- Service staff must see by eye when a robot's shoulder is at zero, to within half a degree. Two of these face each other across the joint, one on each link.
- The links are round there, about one common axis: one has a radius of 60.3 mm, the other 59.6 mm. The gap between them is 1 mm wide.
- Each link offers a band about 10 mm wide beside the gap. The cast metal may be tapped with small threads.
- The marks are set while a fixture holds the arm at zero, and must then stay put.
- No load. Coolant spray, chips and wiping; a painted line would wear off.
- 12,000 a year.

Cut lines outlast wiping, so the mark is a small engraved plate: 0.5 mm 5052 aluminium, which stands coolant unpainted. One laser engraves the lines and cuts the outline, and the plate is then rolled.

It is 32 mm long and 8 mm wide. I roll it to 60.3 mm inside. On the 59.6 mm link it then stands off by less than 0.02 mm at the screws, so one part serves both sides.

The middle line marks zero. Lines are 0.2 mm wide and 0.3 mm deep; at this radius that width is 0.19°, well inside the half degree asked. Two more lines on each side, 5 mm or 4.7° apart, show how far off the joint is. All start 0.5 mm from one long edge. With one plate turned round, the two sets of lines face each other across the gap.

Two M2 screws, 27 mm apart, hold the plate beyond the outer lines.

The part in CadQuery (millimetres):

```python
"""Curved zero mark."""

import math
import cadquery as cq

CLEAR = {2: 2.4, 2.5: 2.9, 3: 3.4, 4: 4.5, 5: 5.5, 6: 6.6, 8: 9, 10: 11}

TURRET_LOBE = 60
MARK, MARK_THICK, MARK_SCREWS = (32, 8), 0.5, [-13.5, 13.5]  # length and width, thickness, and the screws' places along the arc
MARK_R = TURRET_LOBE + 0.3
MARK_TICKS = [-10, -5, 0, 5, 10]
TICK, TICK_END, TICK_DEEP = 0.2, 1, 0.3

length, width = MARK
middle = MARK_R + MARK_THICK / 2


def on_mark(tool, x):
    """Swings a tool from the top of the arc to its place along a curved scale."""
    return tool.rotate((0, 0, 0), (0, 1, 0), math.degrees(x / middle))


plate = (
    cq.Workplane("YZ")
    .moveTo(0, middle)
    .rect(width, MARK_THICK)
    .revolve(math.degrees(length / middle), (0, 0, 0), (1, 0, 0))
)
plate = on_mark(plate, -length / 2)

low, high = 0.5 - width / 2, TICK_END
tick = cq.Workplane("XY", origin=(0, (low + high) / 2, MARK_R + MARK_THICK)).box(TICK, high - low, 2 * TICK_DEEP)
for x in MARK_TICKS:
    plate = plate.cut(on_mark(tick, x))

screw_hole = cq.Workplane("XY", origin=(0, 0, MARK_R + 1)).circle(CLEAR[2] / 2).extrude(-2)
for x in MARK_SCREWS:
    plate = plate.cut(on_mark(screw_hole, x))

result = plate
```
